The rear of a wardrobe case needs a closure that also keeps the case square. It lies in a recess 1,178 mm wide, 1,560 mm high and 6 mm deep, closed below by the base and above by the cornice; behind it are 12 mm wide rebates in both sides, the floor's edge at heights 0 to 15 mm, the top's edge at 1,542 to 1,560 mm, and an 18 mm partition centred 18 mm to the right of the middle, seen from the front. When someone leans on an open door, 100 N may push the case sideways as high as its top. It must come off for repairs, in a heated room, and 150 are made each year.

Keeping the case square calls for one stiff sheet. Plywood 6 mm thick fills the recess flush and does not shrink away from the rebates. At 1,177.6 mm wide it has 0.2 mm of room at each side. In height it needs room too: a sheet of 1,560 mm, the whole distance from base to cornice, will not go in if it is sawn slightly over. So it is 1,559.6 mm high, with 0.2 mm of room at each end. The heights of the holes count from the base, not from the sheet's lower edge.

Screws let it come off again. Thirteen countersunk holes for 3 x 20 mm screws are placed where there is wood behind: three down each side, in the middle of the rebate, three down the partition, and two each into the floor and the top. The screws reach 14 mm into the case.

A push of 100 N at the top gives 100 × 1,560 / 1,166 = 134 N up one side and down the other, or 45 N a screw. All the holes are routed and sunk from the rear face.

CAD program (OpenSCAD, mm):

```openscad
// Back.

$fn = 96;

eps = 0.01;

FIT = 0.2;  // room at each side and end
WIDTH = 1190;
CASE_H = 1560;
SIDE_T = 18;
FLOOR_T = 15;
TOP_T = 18;
BACK_T = 6;
BACK_LAP = 12;
JAMB_X = -19;  // left edge of the lipping on the partition's front
INNER = WIDTH / 2 - SIDE_T;
CEILING = CASE_H - TOP_T;
FITTED = [1.5 * SIDE_T, INNER];
HANGING_X = (JAMB_X - INNER) / 2;
FITTED_X = (FITTED[0] + FITTED[1]) / 2;
LONG = [3, 20];  // screw diameter, length

// [x, z] of each screw
BACK_SCREWS = concat(
    [for (x = [-INNER - BACK_LAP / 2, FITTED[0] - SIDE_T / 2, INNER + BACK_LAP / 2], k = [-1, 0, 1])
        [x, CASE_H / 2 + k * 680]],
    [for (x = [HANGING_X, FITTED_X], z = [FLOOR_T / 2, CEILING + TOP_T / 2])
        [x, z]]
);

// Countersunk at 90 degrees; the face is at z = 0 and the hole runs along +z.
module screw_hole(screw) {
    head_r = screw[0];
    translate([0, 0, -eps]) {
        cylinder(h = screw[1] + eps, d = screw[0] + 0.4);
        cylinder(h = head_r + eps, r1 = head_r + eps, r2 = 0);
    }
}

module back() {
    width = 2 * (INNER + BACK_LAP - FIT);
    difference() {
        translate([-width / 2, 0, FIT])  // z = 0 is the top of the base
            cube([width, BACK_T, CASE_H - 2 * FIT]);
        for (p = BACK_SCREWS)
            translate([p[0], BACK_T, p[1]])
                rotate([90, 0, 0])
                    screw_hole(LONG);
    }
}

back();
```
